- On one side of a crane ladle, this pin carries half the ladle and takes the torque that tips it.
- Datum: z outward from the saddle's outer face. The saddle wall is 9.5 thick with a hole of 95.4, and the pin is fixed in it for good.
- The crane's bail arm, 19 thick with a bore of 95.7, hangs on the pin with its inner face at z 30.
- A gearbox on the arm's outer face has a hollow shaft of 80 bore, from z 49.6 to about 158, with two opposite keyways for keys 22 x 14 x 90.
- Loads: 12 kN from the arm; 3 kN m from the gearbox.
- Slow turning by hand, hot and dusty.
- 6 a year.

The neighbours ask for three diameters in a row, so this is a turned piece, in S355 because it is welded into the saddle.

A 95 spigot passes through the saddle's wall. A 110 collar seats against the face and ends at z 29.5, which keeps the bail arm half a millimetre off. The 95 journal behind it is just longer than the arm is thick. With 12 kN at about 40 from the saddle it bends with only 6 MPa.

Torque rules the 80 stub, which is 100 long. Two key seats, 9 deep, lie opposite each other. Even the 62 core between them sees only 64 MPa of shear at 3 kN m. Each key presses on its seat with about 61 MPa; a single key would double that.

The seats are milled after turning, and the ends have 1 mm chamfers to start the gearbox.

CAD program (CadQuery, mm):

```python
"""Keyed trunnion."""

import cadquery as cq

T10 = 9.53
T19 = 19.05
LEAD_IN = 1
TRUNNION_D = 95
TRUNNION_COLLAR = 110
SADDLE_X = 575
GEAR_STUB = (80, 100)
GEAR_KEY = (22, 14, 90)
GEAR_KEY_SEAT = 9
BAIL_X = 605


def boss(d, length, z=0):
    return cq.Workplane("XY", origin=(0, 0, z)).circle(d / 2).extrude(length)


def lead_ins(part, size=LEAD_IN):
    """Chamfers the round edges at both ends of a turned piece."""
    return part.faces("<Z or >Z").edges().chamfer(size)


JOURNAL_END = BAIL_X + T19 + 0.5 - SADDLE_X


def trunnion_blank():
    trunnion = boss(TRUNNION_D, JOURNAL_END + T10, -T10).union(
        boss(TRUNNION_COLLAR, BAIL_X - 0.5 - SADDLE_X)
    )
    return lead_ins(trunnion)


stub_d, stub_l = GEAR_STUB
trunnion = (
    trunnion_blank()
    .union(boss(stub_d, stub_l, JOURNAL_END))
    .faces(">Z")
    .edges()
    .chamfer(LEAD_IN)
)
for side in (1, -1):
    key_seat = (
        cq.Workplane("YZ", origin=(side * stub_d / 2, 0, JOURNAL_END + stub_l / 2))
        .slot2D(GEAR_KEY[2], GEAR_KEY[0], 90)
        .extrude(-side * GEAR_KEY_SEAT)
    )
    trunnion = trunnion.cut(key_seat)

result = trunnion
```
